- Holds a steel spike that hangs under a swimming robot. The spike must come out by hand, without tools.
- Deck: 4 mm sheet, M3 screws from above on a 26 mm square about the spike's axis.
- Spike: 9.5 mm rod. Its top has an O-ring, 2 mm cord on a 6.4 mm groove floor, 5 mm down, and a 4.1 mm side hole facing forward, 15 mm down.
- Lock: a bought M8 index plunger with a 4 mm pin, 4 mm travel and 15 mm of thread.
- A knock of 50 N lands on the spike up to 193 mm below the deck.
- The spike's needle guard needs a parking place here while swimming. The guard fits a collar 20 mm across and 8 long that tapers to 16 mm at 13 mm, then has a 13 mm bore with three 7 mm wide grooves: two opposite each other that reach 10 mm from the axis, and one between them that reaches 17 mm. Two fingers on the guard reach 3 mm past the collar and snap over its back edge.
- Ten a year.

The knock sizes the body. A tube of 18 mm outside and 9.8 bore sees about 50 x 188 / 522 = 18 MPa where it meets the flange, so that corner gets a 2 mm radius. The flange, 48 mm across and 5 thick, spreads the moment on the deck.

The bore of 9.8 mm squeezes the O-ring 15%, so the rod drags and does not drop when the plunger is pulled. It is 24 mm deep. A 3 mm vent through the floor and a groove across the flange let out the water ahead of the ring.

A 16 mm boss looks forward for the plunger, which screws into a metal insert 12 mm long; a thread in nylon would wear.

On one side stands a peg with the shape of the needle collar, 0.3 mm slack in bore and groove, so the guard snaps on and cannot turn.

Boss, peg and tube in one piece suit printing. Sintered nylon takes a knock from any side.

The part in CadQuery (millimetres):

```python
"""Spike socket. Its flange lies on z = 0, and it hangs from the deck upside down. The plunger's boss looks forward, and the peg for the needle guard, or sheath, to port."""

import cadquery as cq

M3_CLEAR = 3.4
LEAD_IN = 0.4
ROD_PIN = 15
SOCKET_D, SOCKET_BORE, SOCKET_DEPTH, SOCKET_FLOOR, SOCKET_ROOT_R, SOCKET_VENT = 18, 9.8, 24, 3, 2, 3
SOCKET_FLANGE_D, SOCKET_FLANGE_T, SOCKET_PITCH = 48, 5, 26
PLUNGER_INSERT_D, PLUNGER_INSERT_L, PLUNGER_CLEAR = 9, 12, 8.4
PLUNGER_BOSS_D = 16
PLUNGER_SEAT = 20
PEG_OUT, PEG_NECK_D = 22, 12  # the sheath's peg
HOLDER_D = 20
HOLDER_RIM_L = 8
HOLDER_LEDGE = (16, 13)
HOLDER_L = 20
SHEATH_PLAY = 0.3
SHEATH_CORE_D = 13
SHEATH_FLUTE = 7
PLUNGER = cq.Plane(origin=(PLUNGER_SEAT, 0, SOCKET_FLOOR + ROD_PIN), xDir=(0, 1, 0), normal=(1, 0, 0))
PEG = cq.Plane(origin=(0, -PEG_OUT, SOCKET_FLOOR + ROD_PIN), xDir=(-1, 0, 0), normal=(0, 1, 0))


def sheath_peg():
    """The needle collar's outline with a key for the guard's deepest groove, on a neck that reaches the tube."""
    r, (ledge, ledge_l), pilot, c = HOLDER_D / 2, HOLDER_LEDGE, SHEATH_CORE_D / 2 - SHEATH_PLAY, LEAD_IN
    key_l = HOLDER_L - HOLDER_RIM_L - 1
    key = (
        cq.Workplane("XY", origin=(0, 0, -HOLDER_RIM_L - key_l))
        .box(ledge / 2 + 1, SHEATH_FLUTE - 2 * SHEATH_PLAY, key_l, centered=(False, True, False))
    )
    return (
        cq.Workplane("XZ")
        .polyline([(0, PEG_OUT), (0, -HOLDER_L), (pilot - c, -HOLDER_L), (pilot, c - HOLDER_L), (pilot, -ledge_l), (ledge / 2, -ledge_l),
                   (r, -HOLDER_RIM_L), (r, -c), (r - c, 0), (PEG_NECK_D / 2, 0), (PEG_NECK_D / 2, PEG_OUT)])
        .close()
        .revolve(360, (0, 0, 0), (0, 1, 0))
        .union(key)
    )


high = SOCKET_FLOOR + SOCKET_DEPTH
socket = (
    cq.Workplane("XY")
    .circle(SOCKET_FLANGE_D / 2)
    .rarray(SOCKET_PITCH, SOCKET_PITCH, 2, 2)
    .circle(M3_CLEAR / 2)
    .extrude(SOCKET_FLANGE_T)
    .union(cq.Workplane("XY").circle(SOCKET_D / 2).extrude(high))
)
socket = socket.edges(
    cq.selectors.BoxSelector(
        (-SOCKET_D / 2 - 1, -SOCKET_D / 2 - 1, SOCKET_FLANGE_T - 1),
        (SOCKET_D / 2 + 1, SOCKET_D / 2 + 1, SOCKET_FLANGE_T + 1),
        boundingbox=True,
    )
).fillet(SOCKET_ROOT_R)
socket = socket.union(cq.Workplane(obj=sheath_peg().val().moved(cq.Location(PEG))))
socket = (
    socket.union(cq.Workplane(PLUNGER).circle(PLUNGER_BOSS_D / 2).extrude(-PLUNGER_SEAT))
    .copyWorkplane(cq.Workplane(PLUNGER))
    .cboreHole(PLUNGER_CLEAR, PLUNGER_INSERT_D, PLUNGER_INSERT_L + 1, PLUNGER_SEAT)
    .copyWorkplane(cq.Workplane("XY", origin=(0, 0, high)))
    .cskHole(SOCKET_BORE, SOCKET_BORE + 4 * LEAD_IN, 60, SOCKET_DEPTH)
    .cut(cq.Workplane("XY").circle(SOCKET_VENT / 2).extrude(SOCKET_FLOOR))  # lets out the water ahead of the rod's O-ring
    .cut(cq.Workplane("XY").box(SOCKET_FLANGE_D, SOCKET_VENT + 1, 1, centered=(True, True, False)))
)

result = socket
```
